Eighty of these are needed a year, four for each pipe racking board. It is the lower outer leg of a pedestal that holds up a walkway. It stands plumb on top of a 100 mm wide beam, which runs the way the brace leans. One side of the leg is flush with the beam's side, so its wall there stands over the beam's 9 mm corner radius. At 240 mm above that beam, on the leg's axis, a 60 mm square brace takes over and leans inward at 37.5° from plumb. A level rung, 60 mm deep and centred 199 mm up, ties the leg to the next post. On the side away from the beam's edge a step bar, 60 mm wide and 40 mm deep, is welded on across the knee, centred 235 mm up. The brace can press down with 15 kN. The pedestal stands in the rain.

The leg continues the brace, so it takes the same outside size: 60 × 60 × 5 mm S355 tube, sawn to 240 mm on its axis. The foot is square. Under the wall at the beam's edge this leaves a groove, 1 mm high at the wall's inside and 9 mm at its outside, which is filled with weld. The top is cut at 18.75°, half of the brace's lean, so both cut faces have the same outline and the weld runs round matching walls. It is ground flush where the step bar goes on.

Pressed down with 15 kN, the leaning brace also pushes the knee outward with 15 × tan 37.5° = 11.5 kN. The rung holds that back 41 mm lower, which leaves 0.47 kN m in the leg. On 17.5 cm³ this is 27 MPa, and the direct load adds some 14 MPa.

Welding seals leg and brace into one hollow. One 6 mm hole, 12 mm above the foot, vents it during welding and afterwards lets out water, all but the last 9 mm below its edge.

The model, in FreeCAD:

```python
"""Short post. It lies along x with its foot on x = 0, and the brace leans toward +y."""

import FreeCAD as App
import Part
from FreeCAD import Vector
from math import radians, tan


def tand(angle):
    return tan(radians(angle))


PED_TUBE = (60, 60, 5, 7.5)
VENT = 6
WEEP_UP = 12  # an upright's vent lies just above its foot weld, and lets water out
KNEE = 240
SLOPE = 37.5


def oblong(width, height, radius, start, length):
    """A bar along x from start, centred on the x axis, its long edges rounded."""
    bar = Part.makeBox(length, width, height, Vector(start, -width / 2, -height / 2))
    return bar.makeFillet(radius, [e for e in bar.Edges if e.BoundBox.XLength > 1])


def drill(shape, point, way, diameter, depth):
    """A hole that goes in from the point on a face whose outward normal is `way`."""
    return shape.cut(Part.makeCylinder(diameter / 2, depth, point, -way))


def tube(section, length, start=0, end=0):
    """A hollow section along x from 0, its ends mitred in the xy plane."""
    width, height, wall, radius = section
    outer = oblong(width, height, radius, -width, length + 2 * width)
    inner = oblong(width - 2 * wall, height - 2 * wall, radius - wall, -2 * width, length + 4 * width)
    side = Part.makePolygon([
        Vector(-width * tand(start), -width, -height),
        Vector(length - width * tand(end), -width, -height),
        Vector(length + width * tand(end), width, -height),
        Vector(width * tand(start), width, -height),
        Vector(-width * tand(start), -width, -height),
    ])
    return outer.cut(inner).common(Part.Face(side).extrude(Vector(0, 0, 2 * height)))


section = PED_TUBE
length = KNEE
start = 0
end = -SLOPE / 2
vent_at = WEEP_UP

piece = tube(section, length, start, end)
piece = drill(piece, Vector(vent_at, section[0] / 2, 0), Vector(0, 1, 0), VENT, section[2] + 1)

result = piece
Part.show(result)
```
